- The outer half of a friction joint, used in a toy excavator's arm and under its deck.
- Datum: the face of the part that it plugs into. The socket there is two octagons in one, turned 22.5° from each other, each 12 mm across flats, and at least 7 mm deep.
- The inner half comes from the other side. Its flange, 17 mm across, stops 5.9 mm before the datum, and its 14 mm drum 1.3 mm before it. A split post of 5.4 mm runs on, with barbs 6.6 mm across whose undersides are 4.4 mm past the datum.
- A rubber ring sits on the drum: 2 mm cord on an 11.2 mm seat, to be squeezed 25%, or 1.5 mm cord on 11.65 mm, to be squeezed 15%.
- It carries up to 0.3 N m, as friction torque in the arm and as bending under the deck.
- Clicked together by hand press; 80,000 a year.

Both rings lead to the same bore: 11.2 + 2 × 2 × 0.75 = 14.2 mm, and 11.65 + 2 × 1.5 × 0.85 = 14.2 mm. One eye therefore serves both rings. The collar is 17 mm across, flush with the flange, with 1.4 mm of wall round the ring. Its mouth opens by 0.5 mm a side, so that the ring slides in without being cut.

A 5.6 mm neck runs into the hollow plug and ends 4.25 mm past the datum. The barbs spring out behind it with 0.15 mm of play, and the plug hides them.

The plug's flats carry the torque. Two tight corner ribs hold it in the socket.

ABS gives the plug its grip, and leaves the spring to the other half. In the injection mould one core forms the collar, its bore and the neck's bore, so no parting line crosses the ring's track.

The part in build123d (millimetres):

```python
"""Swivel eye. Its plug points up, and the brief's datum is at z = SWIVEL / 2 = 3.75."""

from functools import cache
from math import radians, tan
from build123d import *

DRAFT = 0.6
SLOPE = tan(radians(DRAFT))
PLAY = 0.2  # running fits
PORT = 12
PORT_PLAY = 0.08  # across the flats
PORT_TIGHT = 0.1  # across the ribs
PORT_RIB = 2  # wide
PLUG_LENGTH = 7
PLUG_BORE = 9.6
LEAD_IN = 0.6
SWIVEL = 7.5  # between the two sockets
COLLAR_D = 17
STUD_FLANGE = 1.6
DRUM_D = 14
RING_LEAD_IN = (0.5, 0.9)  # wide, deep
POST_D = 5.4
NECK = (7.6, 8)  # diameter, and its top above the swivel's middle
COLLAR_MOUTH = STUD_FLANGE - SWIVEL / 2
COLLAR_FLOOR = SWIVEL / 2 - 1.1


def turned(points):
    """The half section, as radii and heights, of a round feature about Z."""
    with BuildSketch(Plane.XZ) as section:
        Polygon(*points, align=None)
    return section.sketch


def octagon(across, length):
    """A drafted octagon with a lead-in, standing on z = 0."""
    with BuildPart() as body:
        with BuildSketch():
            RegularPolygon(across / 2, 8, major_radius=False)
        extrude(amount=length, taper=DRAFT)
        chamfer(body.faces().sort_by(Axis.Z)[-1].edges(), LEAD_IN / 2)
    return body.part


@cache
def plug(length, turn=0):
    """The kit's plug, solid, standing on z = 0; its ribs look along x until it is turned."""
    with BuildPart() as body:
        add(octagon(PORT + PORT_TIGHT, length))
        Box(2 * PORT, PORT_RIB, 3 * length, mode=Mode.INTERSECT)
        add(octagon(PORT - PORT_PLAY, length))
    return body.part.rotate(Axis.Z, turn)


def cored(d, z0, z1):
    """The section of a drafted hole, d across at z0 and opening toward z1."""
    return turned([(0, z0), (d / 2, z0), (d / 2 + SLOPE * abs(z1 - z0), z1), (0, z1)])


@cache
def make_swivel_eye():
    """The swivel's outer half: a collar round the O-ring, and inside the plug a neck on which the stud's barbs catch."""
    r, bore, neck, face = COLLAR_D / 2, (DRUM_D + PLAY) / 2, (POST_D + PLAY) / 2, SWIVEL / 2
    with BuildPart() as eye:
        revolve(turned([(0, COLLAR_MOUTH), (r - 0.08, COLLAR_MOUTH), (r, face), (0, face)]))
        with Locations((0, 0, face)):
            add(plug(PLUG_LENGTH))
        revolve(cored(PLUG_BORE, face, face + PLUG_LENGTH), mode=Mode.SUBTRACT)
        revolve(cored(NECK[0], NECK[1], face))
        revolve(cored(2 * bore, COLLAR_FLOOR, COLLAR_MOUTH), mode=Mode.SUBTRACT)
        revolve(turned([(0, COLLAR_MOUTH), (bore + RING_LEAD_IN[0], COLLAR_MOUTH), (bore, COLLAR_MOUTH + RING_LEAD_IN[1]), (0, COLLAR_MOUTH + RING_LEAD_IN[1])]), mode=Mode.SUBTRACT)
        revolve(cored(2 * neck, NECK[1], COLLAR_FLOOR), mode=Mode.SUBTRACT)
        revolve(turned([(0, COLLAR_FLOOR), (neck + LEAD_IN / 2, COLLAR_FLOOR), (neck, COLLAR_FLOOR + LEAD_IN), (0, COLLAR_FLOOR + LEAD_IN)]), mode=Mode.SUBTRACT)
    return eye.part


result = make_swivel_eye()
```
